- Sits on each end of a stator tooth; the coil is wound over it under tension.
- Datum: the iron's end face; radii from the motor's axis.
- Tooth, one of twelve: 6 mm wide from radius 20 to 34.85. Its shoe is 8.4 mm wide, and the shoe's back falls away at 25° from radius 20. The resin poured round the coil ends leaves a bore of radius 19.05, which this part must stay out of. Holes on its middle line: 2.0 mm round at radius 36.5, and 1.5 wide by 1.9 long at 20.5.
- Wire: 1.09 mm over enamel, in four layers 1.125 apart; the first crosses with its centre 4.1 above the iron. Two layers reach in to the shoe, two stay beyond radius 25.5.
- The coil's start rises at radius 35.5, 3.8 mm off the middle line.
- Film liners on the flanks lap 2.5 mm over this part.
- Housing: bore radius 38.4, with a 3 mm rib midway between two teeth.
- A soldered circuit board rests 10 mm above the iron.
- Winding near 116 °C; 120,000 a year.

Soldering just above, a hot winding and 120,000 a year point to injection-moulded PPS with 40% glass.

The saddle is exactly as wide as the tooth, so the liners lap it without a step. It is 3.55 mm high with 1.05 mm edge radii, which puts the first wire at its height. A window through it leaves two 1.5 mm walls instead of a thick lump.

The inner cheek is 5.9 mm high, enough for the two layers that reach it. The outer cheek is 10 mm: it holds all four and carries the board. A notch in it lets the coil's start out, away from later layers.

A 1.2 mm foot lies on the yoke, its sides sloped to lead in the housing's rib. The gate sits on a flat at radius 37.7, so a 0.5 mm vestige still clears the bore. Two tapered pegs, 0.06 mm under their holes, place the part.

The part in CadQuery (millimetres):

```python
"""Insulator. The saddle on a tooth's end that the wire is wound over. It is flush with the iron, so that the liners lap it, and stands on two pegs."""

from math import asin, cos, radians, sin, sqrt, tan
import cadquery as cq

SPLINE_W = 3
SPLINE_PLAY = 0.05
TEETH = 12
YOKE = 34.85
TOOTH_W = 6
SHOE_W, SHOE_SLOPE, SHOE_ROOT = 8.4, 25, 20
PEGS, PEG_PLAY, PEG_L = ((36.5, 2), (20.5, 1.5)), 0.06, 2.5  # radius and size of the holes in yoke and tooth head
LINER_OVER = 2.5
WIRE, ENAMEL = 1, 0.047  # IEC 60317-13 grade 2 at its largest, 1.094 overall
WIRE_R = WIRE / 2 + ENAMEL
FIRST_LAYER = 3.8
TURN_R = 1.6
TAIL_NOTCH = 1.7
SADDLE_H, SADDLE_R, SADDLE_WINDOW = LINER_OVER + TURN_R - WIRE_R, TURN_R - WIRE_R, 3
INNER_CHEEK_H, CHEEK_W, CHEEK_T, CHEEK_H = 5.9, 15.4, 1.4, 10
FOOT_R, FOOT_T, FOOT_LEAD_IN = 38.2, 1.2, 20
GATE_FLAT = 37.7
POTTING_BORE = 38.1


def lean(height, angle):
    return height * tan(radians(angle))


def rounded(width, length, radius):
    return cq.Sketch().rect(width, length).vertices().fillet(radius)


def flared(origin, width, length, height, angle):
    """A block that widens upwards by angle on all four sides."""
    wider = 2 * lean(height, angle)
    return (
        cq.Workplane("XY", origin=origin)
        .rect(width, length)
        .workplane(offset=height)
        .rect(width + wider, length + wider)
        .loft(ruled=True)
    )


HALF_PITCH = 180 / TEETH


def inner_cheek():
    """It has the outline of the shoe."""
    half, shoe, bore = TOOTH_W / 2, SHOE_W / 2 - 0.2, POTTING_BORE / 2
    low, shoulder = sqrt(bore**2 - shoe**2), SHOE_ROOT - lean(shoe - half, SHOE_SLOPE)
    return (
        cq.Workplane("XY")
        .moveTo(-shoe, low)
        .threePointArc((0, bore), (shoe, low))
        .lineTo(shoe, shoulder)
        .lineTo(half, SHOE_ROOT)
        .lineTo(-half, SHOE_ROOT)
        .lineTo(-shoe, shoulder)
        .close()
        .extrude(INNER_CHEEK_H, taper=0.6)
    )


def insulator_foot():
    """It lies on the yoke; the housing's rib goes between two neighbouring feet."""
    rib = SPLINE_W / 2 + SPLINE_PLAY
    y = YOKE + 0.2
    x = lean(y, HALF_PITCH) - rib / cos(radians(HALF_PITCH))
    angle = radians(HALF_PITCH) - asin(rib / FOOT_R)
    rim_x, rim_y = FOOT_R * sin(angle), FOOT_R * cos(angle)
    return (
        cq.Workplane("XY")
        .moveTo(-x, y)
        .lineTo(x, y)
        .lineTo(rim_x, rim_y)
        .threePointArc((0, FOOT_R), (-rim_x, rim_y))
        .close()
        .extrude(FOOT_T, taper=FOOT_LEAD_IN)
    )


saddle = (
    cq.Workplane("XZ", origin=(0, YOKE + 0.3, 0))
    .rect(TOOTH_W, SADDLE_H, centered=(True, False))
    .extrude(YOKE - SHOE_ROOT + 0.6)
    .edges("|Y and >Z")
    .fillet(SADDLE_R)
)

window = (PEGS[1][0] + 1.3, YOKE - 0.8)
window_l, draft = window[1] - window[0], lean(SADDLE_H, 1)
saddle_window = (
    cq.Workplane("XY", origin=(0, sum(window) / 2, 0))
    .placeSketch(
        rounded(SADDLE_WINDOW, window_l, 0.6),
        rounded(SADDLE_WINDOW + 2 * draft, window_l + 2 * draft, 0.6 + draft).moved(
            cq.Location(cq.Vector(0, 0, SADDLE_H))
        ),
    )
    .loft(ruled=True)
)

cheek = (
    cq.Workplane("XY", origin=(0, YOKE + CHEEK_T / 2, 0))
    .placeSketch(rounded(CHEEK_W, CHEEK_T, 0.3))
    .extrude(CHEEK_H, taper=0.6)
)

# the notch of the coil's start
notch = flared(
    (FIRST_LAYER, YOKE + CHEEK_T / 2 + 0.5, LINER_OVER - 0.1), TAIL_NOTCH, CHEEK_T + 1, CHEEK_H, 1
)

# the gate's flat
gate = flared((0, GATE_FLAT + FOOT_T / 2, 0), CHEEK_W, FOOT_T, FOOT_T, 3)

insulator = (
    saddle.cut(saddle_window)
    .union(inner_cheek())
    .union(cheek)
    .cut(notch)
    .union(insulator_foot())
    .cut(gate)
)
for r, size in PEGS:
    peg_r = (size - PEG_PLAY) / 2
    insulator = insulator.union(
        cq.Workplane(obj=cq.Solid.makeCone(peg_r - 0.1, peg_r, PEG_L, cq.Vector(0, r, -PEG_L)))
    )

result = insulator
```
